A sprung lid covers one debris basket on top of a pool robot, in sun and chlorine. Two are fitted, back to back, so 30,000 a year are needed. Coordinates run from the machine's middle, with z from the floor.
- It turns on 3 mm pins at y 15.5, z 208, in lugs from x ±130 to ±152.1. It must stop just past upright, against the shell.
- The shell's top is an arc of 500 mm radius, 213.5 high at y 0. Its opening ends at about x ±169.5 and y 155.5.
- A round water outlet of 66 mm at the centre stays clear.
- A flat deck at z 204 lies under the lid's back edge and knuckles, which must clear it.
- The basket's rim is 2.5 thick. Its underside lies at z 203 at y 44 and falls 8° to y 122. The lid closes on it.
- A button's barb, 18 wide, holds the lid at y 150, z 181.
- Two springs lift it with 0.18 N m in all.
- It fills two finger notches in the hull wall at y 125, x ±78, 50 wide, down to z 176. The wall's top lies at z 190, and the lid closes on it.
- It must keep no air under water.

The lid lies in the sun, so it is ASA, injection moulded. It is a 3.2 mm skin that follows the shell's arc 0.3 mm above it and laps the opening by 3.5 mm. A rib inside the edge stiffens it.

A rectangular frame of ribs underneath closes on the basket's rim. It stands 0.4 mm clear near the hinge and 0.15 mm at the outer edge. Two 6 mm slits in it let the air escape.

The knuckles sit on both sides of each lug, so the pins are held at two places. The catch hangs down with a window 20 mm wide and 6 mm high for the barb. At 134 mm from the hinge the springs pull on it with only 0.18 / 0.134 = 1.3 N.

Tongues fill the finger notches. The back edge is cut round the outlet, and its end corners are trimmed so that they meet the shell's rim at 92°.

A wall runs down the back edge to 0.5 mm above the deck. Both its faces lean 1° the same way, the outer one to leave the mould's cavity and the inner one to leave its core, which keeps the wall 2.5 mm thick all the way down. If it thickened downward instead, with the inner face leaning 1° the other way over its 8.8 mm, the core would be caught by an undercut of 8.8 × tan 1° = 0.15 mm.

CAD program (FreeCAD, mm):

```python
"""Lid."""

import math
import FreeCAD as App
import Part
from FreeCAD import Vector

THIN = 2.5
DRAFT, CORE_DRAFT = 1.0, 0.7  # on walls; on bosses, ribs and bores
SHELL_TOP = 213.5
CROWN_R = 500
LID_PLAN, LID_LAP = (173, 159, 22, 5000, 1100), 3.5
LID_T, LID_GAP, LID_BACK, LID_CUTOUT_R, LID_OPEN = 3.2, 0.3, 19, 36.5, 92
LID_SLOT, LID_REBATE = (106.5, 7, 9), (92, 22, 3.5)  # in the back edge: middle, width, depth
RIB_GAP = 0.15
RIB_PLAY = 0.4
AIR_SLITS = (-60, 60)
AIR_SLIT_W = 6
HINGE_Y, HINGE_Z, KNUCKLE_R, PIN_D, PIN_L = 15.5, 208, 3.7, 3, 40
KNUCKLES = ((123.5, 129.6), (152.5, 163))
LUG_X = (130, 152.1)
DECK_Z = 204
CATCH_Y, CATCH_W, CATCH_Z, CATCH_TOP, BARB_W = 149.5, 38, 180.5, 186.5, 18
FRAME_X = 153
TUB_TOP = 190
TUB_Y = 125
FINGER_X, FINGER_W, FINGER_Z = 78, 50, 176  # notches in the tub for the fingers to get under the rim; tongues of the lid shut them
RIM_X, RIM_IN, RIM_OUT, RIM_Z, RIM_SLOPE = 156, 44, 122, 203, 8
X = Vector(1, 0, 0)
Z = Vector(0, 0, 1)
BOTH = (1, -1)


def tan(degrees):
    return math.tan(math.radians(degrees))


def rod(at, way, d, length, draft=0.0):
    """A round boss or core pin, d across at its root, that narrows along its way by the draft."""
    if draft:
        return Part.makeCone(d / 2, d / 2 - length * tan(draft), length, Vector(at), way)
    return Part.makeCylinder(d / 2, length, Vector(at), way)


def brick(x0, x1, y0, y1, z0, z1):
    return Part.makeBox(abs(x1 - x0), abs(y1 - y0), abs(z1 - z0), Vector(min(x0, x1), min(y0, y1), min(z0, z1)))


def rectangle(w, h, r, z):
    """A rectangle round the Z axis, with round corners if r is given."""
    x, y = w / 2, h / 2
    if not r:
        return Part.makePolygon([Vector(-x, -y, z), Vector(x, -y, z), Vector(x, y, z), Vector(-x, y, z), Vector(-x, -y, z)])
    k = r * (1 - math.sqrt(0.5))
    edges = []
    for s in BOTH:
        a, b = Vector(s * x, -s * (y - r), z), Vector(s * x, s * (y - r), z)
        c, d = Vector(s * (x - r), s * y, z), Vector(-s * (x - r), s * y, z)
        e = Vector(-s * x, s * (y - r), z)
        edges += [Part.LineSegment(a, b).toShape(),
                  Part.Arc(b, Vector(s * (x - k), s * (y - k), z), c).toShape(),
                  Part.LineSegment(c, d).toShape(),
                  Part.Arc(d, Vector(-s * (x - k), s * (y - k), z), e).toShape()]
    return Part.Wire(edges)


def pad(at, way, w, h, length, r=0.0, draft=0.0):
    """A rectangular boss, rib or pocket with round corners, that narrows along its way; w lies along X."""
    root = rectangle(w, h, r, 0)
    if draft:
        lean = length * tan(draft)
        tip = rectangle(w - 2 * lean, h - 2 * lean, r - lean if r else 0, length)
        block = Part.makeLoft([root, tip], True, True)
    else:
        block = Part.Face(root).extrude(Z * length)
    block.Placement = App.Placement(Vector(at), App.Rotation(X, way.cross(X), way, "ZXY"))
    return block


def outline(z, half_x, half_y, corner, side_bow, end_bow, inset=0.0):
    """The body in plan: bowed sides and ends with round corners."""
    side, end = Vector(half_x - side_bow, 0, 0), Vector(0, half_y - end_bow, 0)
    a, b, span = side_bow - corner, end_bow - corner, (end - side).Length
    along, way = (a * a - b * b + span * span) / (2 * span), (end - side).normalize()
    centre = side + way * along + Z.cross(way) * math.sqrt(a * a - along * along)
    first, last = (centre - side).normalize(), (centre - end).normalize()
    p, m, q = [centre + n * (corner - inset) for n in (first, (first + last).normalize(), last)]
    edges = []
    for s in BOTH:
        edges += [Part.Arc(Vector(s * p.x, -s * p.y, z), Vector(s * (half_x - inset), 0, z), Vector(s * p.x, s * p.y, z)).toShape(),
                  Part.Arc(*[Vector(s * v.x, s * v.y, z) for v in (p, m, q)]).toShape(),
                  Part.Arc(Vector(s * q.x, s * q.y, z), Vector(0, s * (half_y - inset), z), Vector(-s * q.x, s * q.y, z)).toShape(),
                  Part.Arc(*[Vector(-s * v.x, s * v.y, z) for v in (q, m, p)]).toShape()]
    return Part.Wire(edges)


def crown(lift):
    """All that lies under the arched top, raised by lift."""
    arch = Part.makeCylinder(CROWN_R + lift, 600)
    arch.Placement = App.Placement(Vector(-300, 0, SHELL_TOP - CROWN_R), App.Rotation(Vector(0, 1, 0), 90))
    return arch


def lid_prism(inset, draft=0.0):
    """The lids' outline from below their edge to above their top, narrowing upward."""
    lean = 25 * tan(draft)
    return Part.makeLoft([outline(DECK_Z + s * 25, *LID_PLAN, inset + s * lean) for s in (-1, 1)], True, True)


RIM, RIM_UP = Vector(0, RIM_IN, RIM_Z), Vector(0, tan(RIM_SLOPE), 1).normalize()  # underside of a basket's rim
PIN_X = KNUCKLES[1][1] - PIN_L
SKIRT_SPANS = [(-KNUCKLES[0][1], KNUCKLES[0][1]), (KNUCKLES[1][0], LID_PLAN[0] - LID_LAP - 0.5), (-KNUCKLES[1][0], LID_LAP + 0.5 - LID_PLAN[0])]


def under_rim(lift):
    return pad(RIM + RIM_UP * lift, RIM_UP * -1, 600, 600, 300)


def lid_gap(grow, draft):
    """The gap between the lids and their cut-out round the outlet."""
    at = (0, 0, SHELL_TOP + 6)
    gap = pad(at, Z * -1, 400, 2 * (LID_BACK + grow), 60, 0, draft)
    return gap.fuse(rod(at, Z * -1, 2 * (LID_CUTOUT_R + grow), 60, draft)).removeSplitter()


def lid_pin_hole(s):
    return rod((s * PIN_X, HINGE_Y, HINGE_Z), X * s, PIN_D + 0.2, 100)


def catch_window():
    return brick(-BARB_W / 2 - 1, BARB_W / 2 + 1, CATCH_Y - 1, 210, CATCH_Z, CATCH_TOP)


def finger_notch(x, y, inset=0.0):
    """A notch in the tub's wall, or the tongue that fills it."""
    return pad((x, y, FINGER_Z + inset), Z, FINGER_W - 2 * inset, 20, 50, 0, -8)


def lid_back_cuts():
    """A slot and a rebate at each side of the back edge, and the recess over each lug."""
    top = SHELL_TOP + LID_GAP + LID_T
    cuts = [pad((s * x, LID_BACK, top - deep), Z, w, 2 * back, 12, 0, -DRAFT) for s in BOTH for (x, w, deep), back in ((LID_SLOT, 5), (LID_REBATE, 1.3))]
    return cuts + [pad((s * sum(LUG_X) / 2, LID_BACK, HINGE_Z), Z, KNUCKLES[1][0] - KNUCKLES[0][1], 2 * THIN + 0.4, 12, 0, -DRAFT) for s in BOTH]


def knuckle(s, start, end):
    """A round hinge knuckle with a web to the lid's back edge."""
    x, half = s * start, KNUCKLE_R - 0.4
    y = HINGE_Y + math.sqrt(KNUCKLE_R ** 2 - half ** 2)
    a, b = Vector(x, y, HINGE_Z + half), Vector(x, y, HINGE_Z - half)
    c, d = Vector(x, LID_BACK + 1, HINGE_Z - half), Vector(x, LID_BACK + 1, HINGE_Z + half)
    arc = Part.Arc(a, Vector(x, HINGE_Y - KNUCKLE_R, HINGE_Z), b).toShape()
    profile = Part.Wire([arc] + Part.makePolygon([b, c, d, a]).Edges)
    return Part.Face(profile).extrude(X * (s * (end - start)))


top = SHELL_TOP + 2
ribs = lid_prism(LID_LAP + 2, -CORE_DRAFT)  # stiffening rib along the edge
ribs = ribs.cut(lid_prism(LID_LAP + 3.8, CORE_DRAFT))
ribs = ribs.cut([crown(LID_GAP - 4), pad((0, -70, 170), Z, 400, 200, 60, 0, -CORE_DRAFT), pad((0, 160, 170), Z, CATCH_W + 4, 40, 60, 0, -CORE_DRAFT)])

# closes on the basket's rim
middle, size = (0, (RIM_IN + RIM_OUT) / 2, top), (2 * RIM_X - 2, RIM_OUT - RIM_IN - 3)
frame = pad(middle, Z * -1, *size, 26, 6, CORE_DRAFT)
frame = frame.cut(pad(middle, Z * -1, size[0] - 4.2, size[1] - 4.2, 26, 4, -CORE_DRAFT))
frame = frame.cut([under_rim(THIN + RIB_GAP), under_rim(THIN + RIB_PLAY).common(brick(-200, 200, 0, RIM_OUT - 10, 0, top))])
frame = frame.cut([pad((x, RIM_IN + 2, RIM_Z), Z, AIR_SLIT_W, 10, 20, 0, DRAFT) for x in AIR_SLITS])
catch = pad((0, CATCH_Y + 1.3, CATCH_TOP + 8), Z * -1, CATCH_W, 3, CATCH_TOP + 11.5 - CATCH_Z, 0, CORE_DRAFT)  # catch
low_edges = [e for e in catch.Edges if e.CenterOfMass.z < CATCH_Z]
catch = catch.makeChamfer(1.4, [min(low_edges, key=lambda e: e.CenterOfMass.y)])
wall = brick(-200, 200, 0, 200, 0, TUB_TOP + 0.3).cut([finger_notch(s * FINGER_X, TUB_Y, 0.4) for s in BOTH])
tub_rib = pad((0, TUB_Y + 0.5, top), Z * -1, 2 * FRAME_X, 2.7, top - FINGER_Z, 0, CORE_DRAFT).cut(wall)  # closes on the tub's wall
frame = frame.fuse([catch, tub_rib, ribs])
frame = frame.common(crown(LID_GAP + 1))

skirt = [lid_gap(THIN, DRAFT).common(brick(a, b, 0, 60, DECK_Z + 0.5, 230)) for a, b in SKIRT_SPANS]  # leans like the back edge, so that it leaves the core

lid = lid_prism(0, DRAFT)
lid = lid.common(crown(LID_GAP + LID_T))
lid = lid.cut([lid_gap(0, DRAFT), brick(-200, 200, -200, 0, 100, 300)]).removeSplitter()
lid = lid.makeFillet(6, [e for e in lid.Edges if abs(e.CenterOfMass.x) < LID_CUTOUT_R and e.CenterOfMass.y < LID_BACK and e.BoundBox.ZLength > 10])  # corners of the cut-out
lid = lid.makeFillet(2.2, max(lid.Faces, key=lambda f: f.CenterOfMass.z).Edges)
lid = lid.cut(crown(LID_GAP).cut(skirt))
lid = lid.fuse(frame).removeSplitter()
lid = lid.cut(lid_back_cuts())
lid = lid.fuse([knuckle(s, start, end) for s in BOTH for start, end in KNUCKLES]).removeSplitter()
stop_y = HINGE_Y + SHELL_TOP - HINGE_Z + (SHELL_TOP + LID_T - HINGE_Z) * tan(LID_OPEN - 90)  # this corner meets the shell's rim when the lid stands open
for s in BOTH:
    lid = lid.cut(lid_pin_hole(s))
    lid = lid.cut(brick(s * SKIRT_SPANS[1][1], s * 200, 0, stop_y, 200, 230))
lid = lid.cut(catch_window())

result = lid.removeSplitter()
Part.show(result)
```
